A gripper jaw swings on this shaft, which also ties two side plates together. Zero is midway between the plates.

The plates' inner faces stand at 10 mm each way, and each plate is 2.28 mm thick. Each has a D-shaped hole: 6.0 mm round, with a flat 2.55 mm from the centre. An M4 × 8 button screw comes through each plate from outside and must clamp it. The jaw has a reamed 8.0 mm bore, 19.7 mm long, and turns 20 degrees every 10 seconds, day and night.

The jaw loads the shaft with up to 540 N when it grips a 4 mm sprue. Plastic dust gets in, and grease is applied only at assembly. Neither the jaw nor the screws may turn the shaft. Yearly need: 10,000.

Wear in dust decides the material: 16MnCr5, turned, then case hardened and ground on the journal. The threads are masked so that they stay tough.

The journal is 7.96 mm in diameter and exactly 20 mm long, so its shoulders set the distance between the plates and leave the jaw 0.3 mm of end play. The pressure is 540 N / (7.96 × 19 mm²) = 3.6 MPa.

A D-shaped spigot at each end, 5.9 mm in diameter, fits the plate's hole and keeps the shaft from turning. Both flats are milled in one set-up, so they line up. The spigots are 2 mm long, 0.28 mm less than the plate, so the screw head presses on the plate and not on the shaft. Less its 0.3 mm chamfer, each spigot bears with 270 N / (5.9 × 1.7 mm²) = 27 MPa. Each end has 8 mm of M4 thread.

The model, in CadQuery:

```python
"""Pivot shaft."""

import cadquery as cq

M4, M4_PITCH, M4_CORE = 4, 0.7, 3.3
TAP_LEAD = 1.5
LEAD_IN = 0.3
NOSE_T = 20
RUNNING_PLAY = 0.04
SHAFT_D, SHAFT_THREAD = 8, 8
SPIGOT_D, SPIGOT_L, SPIGOT_FLAT, SPIGOT_PLAY = 6, 2, 0.45, 0.1  # D-shaped, so that a shaft can't turn with its screws


def tap_depth(thread, pitch):
    """How deep the tap's tip goes to leave so much full thread."""
    return thread + TAP_LEAD * pitch


length = NOSE_T + 2 * SPIGOT_L
flat = (
    cq.Workplane("YZ", origin=(SPIGOT_FLAT - (SPIGOT_D - SPIGOT_PLAY) / 2, 0, 0))
    .rect(2 * SPIGOT_D, 2 * length)
    .extrude(-SPIGOT_D)
)
shaft = (
    cq.Workplane("XY")
    .cylinder(length, (SPIGOT_D - SPIGOT_PLAY) / 2)
    .edges("%CIRCLE")
    .chamfer(LEAD_IN)
    .cut(flat)
    .union(cq.Workplane("XY").cylinder(NOSE_T, (SHAFT_D - RUNNING_PLAY) / 2))
)
for end in (">Z", "<Z"):
    shaft = (
        shaft.faces(end)
        .workplane(origin=(0, 0, 0))
        .cboreHole(M4_CORE, M4, tap_depth(SHAFT_THREAD, M4_PITCH))
    )

result = shaft
```
